Design the sliding spool of a four-port hydraulic valve. Positions are in mm from the middle of its bore, plus toward the return spring.

- Bore: 12 across, honed iron, ending at ±21.5. Openings: P -2 to 2, A -11 to -6, B 6 to 11, T from 14.3 to 19.3 on both sides.
- Travel: 3.2, centred. At rest (minus end) P feeds A and B drains to T; shifted, P feeds B and A drains. All ports are shut in mid-travel.
- Loose washers, bore 6.2, 1 thick: at rest their inner faces lie at -25.2 and 22.
- A push pin with a 3.5 tip meets the spool at -30.2, inside a 9.5 recess.
- The spring, 8.4 inside, presses the plus washer with 38 N at rest and 56 N shifted. It alone brings the spool home.

P, A and B carry 315 bar, T 160 bar, at 80 l/min. Oil is filtered to ISO 4406 18/15. Expect 2,000 shifts an hour. Yearly need: 20,000.

The spring has only 38 to 56 N, so neither pressure nor flow may hold the spool. A 2.5 mm bore runs right through it, with 2 mm cross holes in both tank waists and both end stubs. Tank pressure then acts on both ends and cancels. The stub holes stay open where the push pin covers the bore's mouth.

The lands overlap the P edges by 0.1 mm and the tank edges by 0.6 mm, so all ports are shut from 1.5 to 1.7 mm of travel. At either end P opens 1.5 mm and T 1.0 mm, so the tank edge takes most of the pressure drop. A 45° ramp in each tank waist turns the return jet to offset the closing force. I estimate 32 N is left, to be tested.

The spool is turned from 100Cr6, hardened so that its edges stay sharp, and ground to 11.988 mm, matched to its bore. Grooves 0.5 mm wide even out the pressure round the lands. Both halves are alike, so it fits either way round.

CAD program (CadQuery, mm):

```python
"""Spool, along z from its own middle, which lies at -1.6 from the middle of the bore at rest and at 1.6 when shifted."""

import cadquery as cq
import math

BODY_L = 68
MID_X = BODY_L / 2
BORE_D = 12
WORK_PITCH = 8.5
METER_W = 5
STROKE = 3.2
P_LAP, T_LAP = 0.1, 0.6  # the tank edge opens last and takes the pressure drop, so the square P edge pulls shut with 32 N at most
SPOOL_D, WAIST_D, WAIST_R, STUB_D, STUB_L = BORE_D - 0.012, 7.5, 1, 6, 5  # each spool is matched to its bore
LAND_FROM, LAND_TO, GUIDE_FROM = WORK_PITCH - METER_W / 2 - P_LAP, WORK_PITCH + METER_W / 2 + T_LAP, 18.5
RAMP = 45  # throws the return jet on into the tank gallery, which offsets the closing force of both edges
RAMP_FROM = GUIDE_FROM - (SPOOL_D - WAIST_D) / 2 / math.tan(math.radians(RAMP))
BALANCE_W, BALANCE_D = 0.5, 11.4
BALANCE_AT = [LAND_FROM + 1, LAND_TO - 1, GUIDE_FROM + 1, GUIDE_FROM + 3]
SPOOL_BORE, CROSS_HOLE = 2.5, 2  # vent both ends of the spool to its tank waists
WASHER_T = 1
NOSE_L = 7.8
SPOOL_X = MID_X - STROKE / 2
SHOULDER = SPOOL_X - NOSE_L - WASHER_T
CROSS_AT = [(LAND_TO + RAMP_FROM) / 2, SHOULDER + STUB_L / 2]


def section(*points):
    """Half section of a round piece about z, from (diameter, z) corners."""
    return cq.Workplane("XZ").polyline([(d / 2, z) for d, z in points]).close()


def ring(outer, bore, length):
    return cq.Workplane("XY").circle(outer / 2).circle(bore / 2).extrude(length)


end = SHOULDER + STUB_L
spool = section((SPOOL_BORE, 0), (WAIST_D, 0), (WAIST_D, LAND_FROM), (SPOOL_D, LAND_FROM), (SPOOL_D, LAND_TO), (WAIST_D, LAND_TO),
                (WAIST_D, RAMP_FROM), (SPOOL_D, GUIDE_FROM), (SPOOL_D, SHOULDER - 0.3), (SPOOL_D - 0.6, SHOULDER),
                (STUB_D, SHOULDER), (STUB_D, end - 0.5), (STUB_D - 1, end), (SPOOL_BORE, end)).revolve(360, (0, 0, 0), (0, 1, 0))
spool = (
    spool.edges("%CIRCLE")
    .filter(lambda e: abs(e.radius() - WAIST_D / 2) < 1e-5 and e.Center().z > 1)
    .fillet(WAIST_R)
)
for z in BALANCE_AT:
    spool = spool.cut(ring(BORE_D + 1, BALANCE_D, BALANCE_W).translate((0, 0, z - BALANCE_W / 2)))
cross_holes = (
    cq.Workplane("YZ")
    .pushPoints([(0, z) for z in CROSS_AT])
    .circle(CROSS_HOLE / 2)
    .extrude(BORE_D, both=True)
)
spool = spool.cut(cross_holes)

result = spool.mirror("XY", union=True)
```
